A transformer's E-shaped core is open at the top until this yoke closes it.

What it meets, measured from the centre of the joint plane:
- three leg ends, all 53 mm deep: the centre one 40 mm wide, the outer ones from x = 40 to 60 mm on each side;
- walls of the coil former in front and behind, 54 mm apart at the joint;
- weld seams on both outer side faces, along the joint. Each outer leg already has half a groove there, 1.5 mm deep.

What it does:
- returns the centre leg's flux, half to each side, at 50 Hz and 1.39 T, without a higher density in its span;
- offers a flat top for an earth terminal, which is welded on, and a rating label.

The core's sheets are 0.5 mm thick, and scrap from cutting them should be small. We build 20,000 transformers a year.

Half the centre leg's flux flows each way, so the yoke needs half of its 40 mm: it is 20 mm high. That keeps the span at the same 1.39 T. Its 120 mm length reaches the outer faces of the legs, and the 53 mm stack matches their depth and leaves about 0.5 mm to each wall of the former.

The sheets are 0.5 mm M400-50A, blanked and interlocked in a progressive die. They stand on edge like those of the legs, so the flux stays within each sheet. A 20 x 120 mm strip is also what two facing E's leave in their windows, so the yokes come almost free.

The lower corner of each end has the other half of the weld groove, 1.5 mm deep, so the bead lies below the surface. The top is plain for the terminal and label. A 7 mm hole passes through near each end.

The model, in build123d:

```python
"""I stack."""

from build123d import *

CORE_W = 120
STACK = 53
LIMB = CORE_W / 6
CORE_HOLE = 7
WELD_R, WELD_DEPTH = 5, 1.5

with BuildPart() as stack:
    with BuildSketch(Plane.XZ):
        Rectangle(CORE_W, LIMB, align=(Align.CENTER, Align.MIN))
        with Locations((0, LIMB / 2)), GridLocations(CORE_W - LIMB, 0, 2, 1):
            Circle(CORE_HOLE / 2, mode=Mode.SUBTRACT)
        with GridLocations(CORE_W + 2 * (WELD_R - WELD_DEPTH), 0, 2, 1):
            Circle(WELD_R, mode=Mode.SUBTRACT)
    extrude(amount=STACK / 2, both=True)

result = stack.part
```
